Please design the panel, 30 a year, that closes the underside of a cargo aeroplane's box. A separate floor above it carries the cargo and the launch trolley's pegs; this panel only keeps out air and grass.

It lies on a 7° slope. Measure from the middle of its front edge, along the slope. The side walls stand 264 mm apart, and the rear wall is 409 mm back. The side frames' lower edges rest on it, 3 mm above the walls' lower edges. On each side a beam with its landing runner passes through, from 66 to 90 mm out and from 16 to 312 mm back. Wing bolts with 12 mm washers go up through it, upright, at 113.5 mm out, 106 and 284 mm back. Two 11 mm trolley pegs enter at 40 mm out, 169 mm back.

With no cargo load to carry, the panel can be the lightest sheet that closes the gap: 3 mm foam, laser-cut flat. The thickness brings its underside level with the walls' lower edges.

It fills the 264 mm between the walls and runs back to the rear wall. Two long openings let the beams and runners through with 0.4 mm all round, so a runner can be renewed from outside without cutting the panel.

Six round holes of 18 mm serve the four bolts and two pegs. A 12 mm washer passes with 3 mm all round, which also covers the 7° between bolt and panel. A peg has more than 2 mm, so it bears on the floor above and never on the foam. At the bolts, 9.5 mm of foam remains to the panel's edge.

CAD program (FreeCAD, mm):

```python
"""Belly."""

from math import cos, radians, sin

import FreeCAD as App
import Part
from FreeCAD import Vector

RIGHT, LEFT = -1, 1
SIDES = (RIGHT, LEFT)
THICK_PLY = 4
PLAY = 0.4
WING_BOLT_X = 113.5
WING_BOLT_Y = (55, 232)
BODY_X = 135
SIDE_T = 3
BOX_Y = (-50, 356)
FRAME_X = BODY_X - SIDE_T
BELLY_RISE = 7
BELLY_T = 3
DOLLY_AT = (40, 169)
BEAM_X = 66
SKID_X = BEAM_X + THICK_PLY
SKID_T = 20
SKID_Y = (16, 312)


def rect(x0, x1, y0, y1, thick):
    return Part.makeBox(abs(x1 - x0), abs(y1 - y0), thick, Vector(min(x0, x1), min(y0, y1), 0))


def rect_pair(x0, x1, y0, y1, thick):
    return [rect(side * x0, side * x1, y0, y1, thick) for side in SIDES]


def discs(d, at, thick):
    return [Part.makeCylinder(d / 2, thick, Vector(x, y, 0)) for x, y in at]


WING_BOLTS = [(side * WING_BOLT_X, y) for side in SIDES for y in WING_BOLT_Y]


def along_belly(y, above=0):
    return (y - BOX_Y[0] + above * sin(radians(BELLY_RISE))) / cos(radians(BELLY_RISE))


DOLLY_SOCKETS = [(side * DOLLY_AT[0], DOLLY_AT[1]) for side in SIDES]
BELLY_Y = (along_belly(BOX_Y[0], BELLY_T), along_belly(BOX_Y[1]))

belly = rect(-FRAME_X, FRAME_X, *BELLY_Y, BELLY_T)
cuts = rect_pair(BEAM_X - PLAY, SKID_X + SKID_T + PLAY, SKID_Y[0] - PLAY, SKID_Y[1] + PLAY, BELLY_T)
cuts += discs(18, [(x, along_belly(y)) for x, y in WING_BOLTS] + DOLLY_SOCKETS, BELLY_T)

result = belly.cut(cuts)
Part.show(result)
```
